A totally enclosed 7.5 kW motor sheds about 1.2 kW of heat through its finned frame, and this fan on the rear shaft end must draw air in through a grille behind it and drive it forward over the fins, at 965 rpm in either direction, in dusty halls that are hosed down. The shaft end is 28 mm in diameter and 35 mm long behind a 30 mm shoulder; from that shoulder, a circlip groove starts at 30.2 mm, and a key 8 mm wide and 25 mm long, centred at 15 mm, stands 3 mm proud. The motor's end shield stops 8 mm in front of the shoulder, and the surrounding cowl is 327 mm across inside, with its grille wall 67.8 mm behind the shoulder; plan on 3,000 fans a year.

The fan must blow equally well both ways round, so its nine blades are straight and radial. Curved blades would favour one direction.

It is moulded in PP, which is light and does not mind water. The disc is 3 mm thick and the blades as much at their root, so they cool evenly.

The 270 mm disc gives a tip speed of 3.14 x 0.27 x 965 / 60 = 13.6 m/s and leaves 28.5 mm to the cowl for the air to turn forward. The blades start at 60 mm radius, which leaves an open eye for the incoming air. They end 46 mm behind the shoulder, 22 mm short of the grille wall. The airflow is still to be tested.

The 30 mm hub fits between shoulder and circlip. Its bore needs draft and opens from 28 to 28.6 mm, so alone it would grip at one end only. Three straight ribs along the bore, 0.04 mm tight on the shaft, keep the fan square. The hub is thickened around the keyway, to keep at least 3 mm of wall there.

CAD program (CadQuery, mm):

```python
"""Fan."""

import math
import cadquery as cq

FAN_KEY = (8, 7, 25, 4, 3.3)
FAN_D = 270
FAN_HUB = (36, 30)
FAN_BLADES = 9
FAN_H = 46
FAN_WALL = 3
FAN_TAPER = 0.3
FAN_GRIP = 0.04


def drafted(outline, height, draft, place=(0, 0, 0)):
    """An outline raised with draft."""
    return cq.Workplane("XY").placeSketch(outline).extrude(height, taper=draft).translate(place)


def rounded(length, width, radius):
    return cq.Sketch().rect(length, width).vertices().fillet(radius).reset()


def keyed_outline(d, key, z):
    r, half, end = d / 2, key[0] / 2, d / 2 + key[4]
    x = math.sqrt(r**2 - half**2)
    return (
        cq.Workplane("XY", origin=(0, 0, z))
        .moveTo(x, -half)
        .lineTo(end, -half)
        .lineTo(end, half)
        .lineTo(x, half)
        .threePointArc((-r, 0), (x, -half))
        .close()
        .val()
    )


hub, length = FAN_HUB
fan = (
    cq.Workplane("XZ")
    .polyline([(0, 0), (FAN_D / 2, 0), (FAN_D / 2 - 0.1, FAN_WALL), (hub / 2 + 0.5, FAN_WALL), (hub / 2, length), (0, length)])
    .close()
    .revolve(360, (0, 0, 0), (0, 1, 0))
    .edges(cq.selectors.RadiusNthSelector(1))
    .fillet(1.5)
)
fan = fan.union(drafted(rounded(14, FAN_KEY[0] + 7.5, 3), length, 0.6, (14, 0, 0)))  # wall round the keyway

blade = drafted(rounded(FAN_D / 2 - 62, FAN_WALL, 1.2), FAN_H - FAN_WALL, 0.8, (FAN_D / 4 + 29, 0, FAN_WALL))
rib = drafted(rounded(50, 2.2, 0.8), 12, 1, (hub / 2 + 23, 0, FAN_WALL))
for i in range(FAN_BLADES):
    angle = 180 + i * 360 / FAN_BLADES
    fan = fan.union(blade.rotate((0, 0, 0), (0, 0, 1), angle))
    fan = fan.union(rib.rotate((0, 0, 0), (0, 0, 1), angle))

# tapers to the shaft's size
bore = cq.Solid.makeLoft(
    [
        keyed_outline(28, FAN_KEY, 0),
        keyed_outline(28 + 2 * FAN_TAPER, (FAN_KEY[0] + 2 * FAN_TAPER, *FAN_KEY[1:]), length),
    ]
)
fan = fan.cut(cq.Workplane(obj=bore))

# straight crush ribs keep it square on the shaft
crush = cq.Workplane("XY").box(1, 1.5, length, centered=(False, True, False)).translate((14 - FAN_GRIP, 0, 0))
for angle in (60, 180, 300):
    fan = fan.union(crush.rotate((0, 0, 0), (0, 0, 1), angle))

result = fan
```
